Four legs join the two wire rings of a serving stand and carry the pan between them, 120,000 a year. With heights from the table and distances outward from the stand's middle, the lower ring's wire centre is at 118 mm out and 2.75 mm up, running 24° off the leg's plane, the upper's at 158 mm out and 91.5 mm up, running square to that plane; both are 5.5 mm stainless wire. The pan's flat underside lies 66.75 mm up and ends 137 mm out, its wall reaches 150 mm out at the upper ring and can shift 3 mm, and each leg takes 23 N, passed down when standing and up when the stand is carried.

One piece of wire can do both jobs if it steps outward under the pan. The leg rises from the lower ring, bends to a level seat and bends up again to the upper ring. The level part is about 18 mm long, and the pan's flat overlaps it by about 7 mm.

It is the rings' own 5.5 mm stainless 304 wire, bent on a CNC machine with two equal 8.5 mm radii; both uprights lean 4° outward. The upper upright stays clear of the pan's wall even when the pan has shifted.

Carried, the load acts at most 28 mm inside the head: 23 × 28 / 16.3 mm³ = 40 MPa in bending. Twist of the rings and uneven seating add to that, so the welded stand is to be proof loaded. The head has a round notch 1.5 mm deep that cups the upper ring, so that the weld fuses the whole section. The foot is cut square and stands on the lower ring's crown.

The model, in FreeCAD:

```python
"""Leg."""

from math import cos, radians, sin, sqrt, tan

import FreeCAD as App
import Part
from FreeCAD import Vector

wire_d = 5.5
base_length, base_width = 333, 164
ring_length, ring_width, ring_corner, ring_z = 316, 238, 44, 91.5
leg_y, leg_lean, leg_bend, seat_z = 75, 4, 8.5, 64
cope_d, cope_depth = 5.6, 1.5  # the head is notched to cup the upper ring, so that its whole section fuses
wire_r = wire_d / 2


def crossing(length, width, corner, y):
    """The x at which a ring's corner crosses y."""
    return length / 2 - corner + sqrt(corner**2 - (y - width / 2 + corner) ** 2)


# Points of the leg in the XZ plane: x across, z up
way = Vector(sin(radians(leg_lean)), 0, cos(radians(leg_lean)))
foot = Vector(crossing(base_length, base_width, base_width / 2, leg_y), 0, wire_r) + way * (wire_r * (1 + way.x))
head = Vector(crossing(ring_length, ring_width, ring_corner, leg_y), 0, ring_z) - way * (wire_r - cope_depth)
knees = [end + way * ((seat_z - end.z) / way.z) for end in (foot, head)]

# Each bend starts and ends this far from its knee
setback = leg_bend * tan(radians(90 - leg_lean) / 2)
bend_start = knees[0] - way * setback
bend_end = knees[1] + way * setback
seat_start = knees[0] + Vector(setback, 0, 0)
seat_end = knees[1] - Vector(setback, 0, 0)


def bend(start, end, knee, centre):
    """The arc from start to end that rounds a knee."""
    middle = centre + (knee - centre).normalize() * leg_bend
    return Part.Arc(start, middle, end).toShape()


# From the base ring up to the level seat that carries the pan, and up again to the top ring
path = Part.Wire([
    Part.LineSegment(foot, bend_start).toShape(),
    bend(bend_start, seat_start, knees[0], seat_start - Vector(0, 0, leg_bend)),
    Part.LineSegment(seat_start, seat_end).toShape(),
    bend(seat_end, bend_end, knees[1], seat_end + Vector(0, 0, leg_bend)),
    Part.LineSegment(bend_end, head).toShape(),
])

profile = Part.Wire([Part.makeCircle(wire_r, foot, way)])
wire = path.makePipeShell([profile], True, False)

cope = head + way * (cope_d / 2 - cope_depth)
notch = Part.makeCylinder(cope_d / 2, 2 * wire_d, cope - Vector(0, wire_d, 0), Vector(0, 1, 0))

result = wire.cut(notch)
Part.show(result)
```
